A wall lamp hangs on this hidden part, which is screwed to the wall over a flush box. From the box centre, its neighbours are the box screws, 3.2 mm, 30 mm above and below; two M4 studs that it must hold at 43 mm above and below, pointing out; and a 106 x 50 mm plate, upright, that is clamped onto its front and has level 12 x 8 mm slots to clear the box screws' heads. A nut with an 18 mm washer, a cord grip and an earth screw with an 8 mm head, 17 mm to one side, reach back through it into the box. The cover's rim leaves 157 x 91 mm inside. The lamp pulls with 5 N·m downward and, when knocked, 18 N·m sideways; the box's lugs are not to carry this. The installer must be able to set the lamp plumb. The room is dry, and 4,000 are needed a year.

Since the box lugs may not carry the lamp, two 5.5 mm holes take 4.8 mm screws into wall plugs. They sit 61 mm above and below the centre, where their heads clear the 106 mm plate. At 80 mm wide, the strap gives a sideways knock a 40 mm lever: 18 / 0.04 = 450 N, shared by two screws.

The box screws pass through level slots, 3.6 mm wide with 2 mm of travel each way. That turns the strap by about 4° either way, enough to correct a crooked box before the wall holes are drilled.

A 54 x 40 mm window with round ends passes the nut, cord grip and earth screw. The outline, 140 x 80 mm, leaves at least 5 mm inside the cover's rim.

It is laser-cut from 2.5 mm galvanised DX51D, which needs no later coating. The two 4 mm holes for self-clinching studs are drilled in a jig.

The model, in FreeCAD:

```python
"""Strap."""

import FreeCAD as App
import Part
from FreeCAD import Vector

STUD_SPACING = 86
STUD_D = 4
STRAP_H, STRAP_W, STRAP_T, STRAP_CORNER, WINDOW_W, WINDOW_H = 140, 80, 2.5, 8, 54, 40
BOX_SCREWS = 60
BOX_SLOT_W = 3.6
BOX_SLOT = 4
WALL_SCREWS = 122
WALL_HOLE = 5.5


def slot(length, width, y):
    r = width / 2
    x = length / 2 - r
    outline = Part.Wire([
        Part.LineSegment(Vector(-x, y - r, -1), Vector(x, y - r, -1)).toShape(),
        Part.Arc(Vector(x, y - r, -1), Vector(x + r, y, -1), Vector(x, y + r, -1)).toShape(),
        Part.LineSegment(Vector(x, y + r, -1), Vector(-x, y + r, -1)).toShape(),
        Part.Arc(Vector(-x, y + r, -1), Vector(-x - r, y, -1), Vector(-x, y - r, -1)).toShape(),
    ])
    return Part.Face(outline).extrude(Vector(0, 0, STRAP_T + 2))


def hole(diameter, y):
    return Part.makeCylinder(diameter / 2, STRAP_T + 2, Vector(0, y, -1))


strap = Part.makeBox(STRAP_W, STRAP_H, STRAP_T, Vector(-STRAP_W / 2, -STRAP_H / 2, 0))
corners = [e for e in strap.Edges if e.BoundBox.ZLength > STRAP_T / 2]
strap = strap.makeFillet(STRAP_CORNER, corners)

cutouts = [slot(WINDOW_W, WINDOW_H, 0)]
for side in (-1, 1):
    cutouts.append(slot(BOX_SLOT + BOX_SLOT_W, BOX_SLOT_W, side * BOX_SCREWS / 2))
    cutouts.append(hole(WALL_HOLE, side * WALL_SCREWS / 2))
    cutouts.append(hole(STUD_D, side * STUD_SPACING / 2))
strap = strap.cut(cutouts)

result = strap
Part.show(result)
```
